At the top of a pallet truck's 76 mm mast, this part carries a forward spot lamp and the arms of two side lamps, and shields their wiring. It hangs under a steel head plate, 184 mm square and centred on the mast. The screws of the hood above go in from below, through four 10 mm holes in this plate, 55 mm to each side of the mast's axis and 50 mm before and behind it. The spot lamp weighs 170 g and has an M8 stud, 14 mm long, which points back toward the mast and takes a nut. Its cable enters beside it through an M12 gland. Each side lamp weighs 150 g, on a steel arm 52 mm long and 30 mm high that is welded on at the side, and its thin cable comes in through a 7 mm grommet. All cables go on into a 20 mm port in the mast's front, 27.5 mm below the head plate. The truck runs indoors, and 200 boxes are made a year.

The lamps are light, so access and room for cables shape this part. It is a U of 3 mm S235 sheet, 128 mm wide, 116 mm deep and 55 mm high, bent twice and welded under the head plate, which closes its top. The bottom and back stay open, so a hand can reach the nuts and feed cables into the mast.

The front stands 66 mm ahead of the mast's axis. That leaves 25 mm between sheet and tube, and the spot lamp's stud takes up 11 mm of it.

The front has a 9 mm hole for the stud, 6 mm off centre, a 12.3 mm hole for the gland, and a further 9 mm hole. Each side has a 7 mm hole for a grommet, and behind it enough flat sheet to weld on a lamp arm. The sides stand only 1 mm outside the holes for the hood's screws, so they are welded to the head plate from outside.

Laser cutting and two bends need no tool of their own, which suits 200 a year. The box is powder coated with the mast.

The model, in CadQuery:

```python
"""Lamp box. The origin is on the mast's axis, level with the open bottom, 55 below the head plate. The front faces -y."""

import cadquery as cq

CLEAR = {3: 3.4, 4: 4.5, 5: 5.5, 6: 6.6, 8: 9, 10: 11}

WAY_D = {"Skirt": 7, "Scanner": 14, "Light": 10, "Floor": 16, "Lamp": 7, "Head": 8, "Speaker": 8, "Conduit": 9, "Battery": 10, "Bus": 7}  # holes for grommets
BOX_HALF, BOX_Y, BOX_H, BOX_T = 64, (-66, 50), 55, 3
SPOT_AT, GROMMET_AT, SPARE_AT, LAMP_WAY = (6, 28), (-42, 38), (-42, 11), (-46, 22)


def block(inset, r):
    """The box's full block, inset at the front and sides, with the front corners rounded to r."""
    return (
        cq.Workplane("XY", origin=(0, BOX_Y[0] + inset, 0))
        .box(2 * (BOX_HALF - inset), BOX_Y[1] - BOX_Y[0] - inset, BOX_H, centered=(True, False, False))
        .faces("<Y").edges("|Z").fillet(r)
    )


front_holes = (
    cq.Workplane("XZ", origin=(0, BOX_Y[0], 0))
    .moveTo(*SPOT_AT).circle(CLEAR[8] / 2)
    .moveTo(*GROMMET_AT).circle(12.3 / 2)
    .moveTo(*SPARE_AT).circle(9 / 2)
    .extrude(-BOX_T)
)
lamp_ways = cq.Workplane("YZ").moveTo(*LAMP_WAY).circle(WAY_D["Lamp"] / 2).extrude(BOX_HALF, both=True)

box = block(0, 2 * BOX_T).cut(block(BOX_T, BOX_T)).cut(front_holes).cut(lamp_ways)

result = box
```
